Three leads, two of 5 mm and one of 4, have to cross from a trolley inside a mast to the carriage behind it. On the way they pass a slot 11 mm wide between two sheet-metal edges, and they travel up and down along those edges all day. Nothing may rub on them, and no finger or loose film should reach them.

The trolley's plate is 7.9 mm thick, the carriage's back 4.8 mm, and 29.6 mm lie between the two. Both move together, with up to 0.3 mm of play to either side in the slot. You may have a window cut in each plate to suit. A steel block ends 25 mm below the leads' centre line.

The carriage comes off for service, and the part should then come free without tools. 150 a year.

The leads go one above the other, since the slot is narrow but tall. A bore of 6 by 22 mm takes all three. With walls of 1.2 mm at the sides the duct is 8.4 mm wide, which leaves 1.3 mm to each edge of the slot, more than the 0.3 mm of play.

No screws are needed. Between the plates the duct is 32 mm high, and at both ends it steps down to 26 mm, which enters the windows. These shoulders are 29.2 mm long in a gap of 29.6, so the carriage shuts the duct in when it is screwed on and frees it when it comes off. The ends stand 2 mm out of both plates and keep the leads off the cut edges.

Thin walls, steps and a through bore at 150 a year don't pay for a mould, so it is printed from PA12 powder, which is tough and needs no supports.

The model, in CadQuery:

```python
"""Lead duct. Shut in between trolley plate and carriage back by its shoulders; its ends stand out of both."""

import cadquery as cq

T5 = 4.76
T8 = 7.94
T13 = 12.7
BAR_SMALL = 19.05
MAST_X = 130
MAST_DEEP = 203.5
MAST_REAR = MAST_X + MAST_DEEP
RAIL_WIDE = 50.8
RAIL_X = MAST_REAR - RAIL_WIDE / 2
TROLLEY_X = RAIL_X + BAR_SMALL / 2
SPINE_X = MAST_REAR + 9
DUCT = (8.4, 26)
DUCT_BORE = (6, 22)
BACK_X = SPINE_X + T13

duct = (
    cq.Workplane("YZ", origin=(TROLLEY_X - 2, 0, 0))
    .rect(*DUCT)
    .extrude(BACK_X + T5 - TROLLEY_X + 4)
    .edges("|X")
    .fillet(2)
)
shoulders = (
    cq.Workplane("YZ", origin=(TROLLEY_X + T8 + 0.2, 0, 0))
    .rect(DUCT[0], DUCT[1] + 2 * 3)
    .extrude(BACK_X - TROLLEY_X - T8 - 0.4)
)
bore = (
    cq.Workplane("YZ", origin=(TROLLEY_X - 2, 0, 0))
    .rect(*DUCT_BORE)
    .extrude(BACK_X)
    .edges("|X")
    .fillet(1.5)
)

result = duct.union(shoulders).cut(bore)
```
